Background: the exciter of a brushless alternator has twelve iron poles that point inward, each with a coil. Something must keep every coil off the iron.

- Radii are from the shaft's axis. The pole's neck is 24 mm wide and 40 mm long along the shaft, with square corners.
- The back of the pole's shoe lies at radius 93 mm, and the round yoke at radius 116 mm.
- The poles are 30° apart, and neighbours' insulation must not touch.
- The coil is 10 mm thick all round and needs 18 mm of height. Its wire should not be bent tighter than 4 mm.
- Up to 69 V; winding temperatures of class H.
- The whole is impregnated with resin afterwards.
- 4,800 a year.

Glass cloth wound straight onto the pole stands class H heat and soaks up the resin, and it needs no mould. It is 1 mm thick along the pole's sides. At 69 V that is more than the insulation needs, but it gives the flanges some body while the coil is wound.

Over the pole's ends the cloth is padded to 5 mm and rounded to a 5 mm radius, so the wire never meets a square iron corner.

The edges turn out as 1 mm flanges at radius 93 and 113 mm, which leaves the 18 mm the coil asks for. They reach 12 mm from the pole's sides, 1 mm past the coil. Neighbouring flanges then stay 1.8 mm apart at the shoes. The outer flange is flat under a round yoke: its edges reach √(113² + 24²) = 115.5 mm, just inside the 116 mm.

The part in FreeCAD (millimetres):

```python
"""Exciter wrap."""

import FreeCAD as App
import Part
from FreeCAD import Vector

COIL_R = 4
WRAP_T = 1
EXCITER_Z = (485, 525)
EXCITER_BUILD = 11
EXCITER_POLES = (12, 24, 93, 116)  # count, width, radius of the shoe's back and of the yoke
EXCITER_WRAP_R = (EXCITER_POLES[2], EXCITER_POLES[3] - 3)


def pad(w, h, low, high, r=0):
    box = Part.makeBox(w, h, high - low, Vector(-w / 2, -h / 2, low))
    if not r:
        return box
    upright = [e for e in box.Edges if e.BoundBox.ZLength > (high - low) / 2]
    return box.makeFillet(r, upright)


def coil_turn(wide, span, build, low, high):
    """A turn that lies build away from a pole."""
    return pad(wide + 2 * build, span[1] - span[0] + 2 * (COIL_R + build), low, high, COIL_R + build)


def flanged_wrap(wide, span, low, high, flange_build):
    """Glass cloth round a pole that points along z, padded at the ends; a flange at each edge keeps the coil off the iron."""
    wrap = coil_turn(wide, span, WRAP_T, low, high)
    flanges = [
        coil_turn(wide, span, flange_build, low, low + WRAP_T),
        coil_turn(wide, span, flange_build, high - WRAP_T, high),
    ]
    pole = pad(wide, span[1] - span[0], low, high)
    return wrap.multiFuse(flanges).removeSplitter().cut(pole).removeSplitter()


wide = EXCITER_POLES[1]

result = flanged_wrap(wide, EXCITER_Z, *EXCITER_WRAP_R, EXCITER_BUILD + 1)
Part.show(result)
```
